A pane of toughened glass, 10 mm thick with 1.5 mm bevels, stands in a metal channel 14 mm wide inside, 22 mm deep and 17 mm wide outside. The part wanted lies between them along the whole 815 mm: it must grip the pane by friction alone, keep metal off the glass and keep rain out of the channel. The pane weighs 43 kg and rests on it, and wind rocks it both ways. It is put on the pane's edge wet, and the channel is then knocked over it. It lives in sun and frost. 20,000 lengths are needed a year.

Grip comes from squeeze. The gap beside the glass is 2 mm, and the rubber put into it is 2.3 mm: a 1.7 mm wall and ribs of 0.6 mm. Five solid ribs on each side, 4 mm apart, leave hollows into which the rubber can bulge. Each has a sloped lower flank to lead it into the channel and a square upper one against pulling out.

The inside is 9.6 mm wide, so the gasket clings to the pane before the channel goes on. A 2 mm floor carries the weight. At the top, lips 2.5 mm high slope from the glass out over the channel's walls and shed the rain.

EPDM stands sun and frost. The section is extruded, cured and cut to length.

The model, in OpenSCAD:

```openscad
// Gasket.

$fn = 96;

PANEL_W = 820;
PROFILE_W = 17;
PROFILE_H = 58;
WEB_Z = 34;
WEB_T = 2;
GLASS_T = 10;
GASKET_T = 1.7;
GASKET_GRIP = 0.2;
GASKET_FLOOR = 2;
LIP_H = 2.5;
// solid ribs with a lead-in; 2.3 of rubber is squeezed into a gap of 2
GASKET_RIBS = 5;
GASKET_RIB_PITCH = 4;
GASKET_RIB_H = 0.6;
COVER_T = 2.5;
PROFILE_L = PANEL_W - 2 * COVER_T;

// The corners of an outline, from those of its right half.
function symmetric(half) = concat(
    half,
    [for (i = [len(half) - 1 : -1 : 0]) if (half[i][0] != 0) [-half[i][0], half[i][1]]]
);

module gasket_section() {
    glass = GLASS_T / 2 - GASKET_GRIP;
    top = PROFILE_H - WEB_Z - WEB_T;
    lip = PROFILE_W / 2 - 0.3;
    wall = glass + GASKET_T;
    ribs = [
        for (i = [0 : GASKET_RIBS - 1])
            for (p = [[0, -1], [GASKET_RIB_H, 0], [GASKET_RIB_H, 0.6], [0, 0.6]])
                [wall, GASKET_RIB_PITCH * (i + 1)] + p
    ];
    polygon(symmetric(concat(
        [[wall, 0]],
        ribs,
        [
            [wall, top], [lip, top], [lip, top + 0.5],
            [glass + 0.7, top + LIP_H], [glass, top + LIP_H], [glass, GASKET_FLOOR]
        ]
    )));
}

length = PROFILE_L;

rotate([90, 0, 90])
    linear_extrude(height = length, center = true)
        gasket_section();
```
